A cable chain lies behind the gantry's beam and has to be towed by the tool's upright, which is in front of it. We need the link between them, 300 a year. Datum: the front face of the upright, on its centre line, at its top edge. The upright is 54 wide and 12 thick, with two M4 threads in its top edge at ±14, 6 behind the datum. An axis module stands directly in front of the datum face, so keep behind it. The chain's end link sits level with the upright's top and takes two M4, 10 left of centre, 96.5 and 109.5 behind the datum. The chain is 34 wide. The beam's top is 55 below, so there is air under the whole reach. People will rest a hand on the far end: 100 N down.

Both fixings are at the same height, so a flat plate does it: laser-cut S355, tumbled and nickel plated, with no bends. It starts flush with the upright's front face and runs 122 mm back, just past the chain's far side at 120. It is 46 mm wide.

The hand load sets the thickness. From the upright's rear edge to the tip is 110 mm, so 100 N gives 11,000 N mm. At 2.66 mm the stress is 11,000 / (46 × 2.66² / 6) = 203 MPa, a little over half of yield.

The chain sits on top, its two holes in line front to back and 10 mm left of centre. All four holes are 4.5 mm for M4. The corners are rounded to 2 mm, since hands will find them.

The part in build123d (millimetres):

```python
"""Chain plate."""

from typing import NamedTuple
from build123d import *

UP = (0, 0, 1)
HIGH = (Align.CENTER, Align.CENTER, Align.MAX)
PITCH = {2.5: 0.45, 3: 0.5, 4: 0.7, 5: 0.8, 6: 1.0, 8: 1.25}
CLEARANCE = {2.5: 2.9, 3: 3.4, 4: 4.5, 5: 5.5, 6: 6.6, 8: 9.0}
COUNTERBORE = {3: 6.0, 4: 8.0, 5: 9.5}
LAND_Z = 58
Y_START = -180
Y_AT = 235
BRIDGE_Y = Y_START + Y_AT
PLATE_T = 12
X_START, X_AT = 172, 199
X_BED = BRIDGE_Y - PLATE_T / 2
Z_X = X_START - X_AT
Z_BED = X_BED - LAND_Z - PLATE_T
ADAPTER_SCREW_X = 14
END_LINK_SCREW = (20, 6.5)
ARM_T = 2.66
ARM_W, ARM_L = 46, 122  # plate for the X chain
CORNER_R = 4
X_CHAIN_Y = 82
X_CHAIN_MOVING = -17


class Holes(NamedTuple):
    """Holes of one kind in one face."""
    at: list  # their mouths
    out: tuple  # the way the face looks
    d: float  # drilled, reamed or thread diameter
    depth: float
    kind: str = "drilled"  # or tapped, reamed
    through: bool = False
    counterbore: tuple = None  # diameter, depth
    countersink: float = 0

    @property
    def core(self):
        """Diameter and depth of the drill under a thread."""
        return round(self.d - PITCH[self.d], 2 if self.d < 3.5 else 1), self.depth + 3 * PITCH[self.d]

    def mouths(self, below=0):
        return [Plane(Vector(p) - Vector(self.out) * below, z_dir=self.out).location for p in self.at]

    def seats(self):
        """Where the screws' heads bear."""
        return self.mouths(self.counterbore[1] if self.counterbore else 0)


def grid(xs, ys, zs):
    return [(x, y, z) for x in xs for y in ys for z in zs]


def pair(size, middle=0):
    return middle - size, middle + size


def passing(at, out, m, depth, sunk=0):
    return Holes(at, out, CLEARANCE[m], depth, through=True, counterbore=(COUNTERBORE[m], sunk) if sunk else None)


def cut(*patterns):
    """Cuts hole patterns out of the part that is being built. Threads are plain, at their major diameter."""
    for holes in patterns:
        with Locations(*holes.mouths()):
            Cylinder(holes.d / 2, holes.depth, align=HIGH, mode=Mode.SUBTRACT)
            if holes.kind == "tapped" and not holes.through:
                Cylinder(holes.core[0] / 2, holes.core[1], align=HIGH, mode=Mode.SUBTRACT)
            if holes.counterbore:
                Cylinder(holes.counterbore[0] / 2, holes.counterbore[1], align=HIGH, mode=Mode.SUBTRACT)
            if holes.countersink:
                Cone(holes.d / 2, holes.countersink / 2, (holes.countersink - holes.d) / 2, align=HIGH, mode=Mode.SUBTRACT)


ARM_HOLES = (passing(grid(pair(ADAPTER_SCREW_X), [PLATE_T / 2], [ARM_T]), UP, 4, ARM_T),
             passing(grid([X_CHAIN_MOVING - END_LINK_SCREW[0] - Z_X], pair(END_LINK_SCREW[1], X_CHAIN_Y - Z_BED), [ARM_T]), UP, 4, ARM_T))

with BuildPart() as arm:
    with BuildSketch():
        RectangleRounded(ARM_W, ARM_L, CORNER_R / 2, align=(Align.CENTER, Align.MIN))
    extrude(amount=ARM_T)
    cut(*ARM_HOLES)

result = arm.part
```
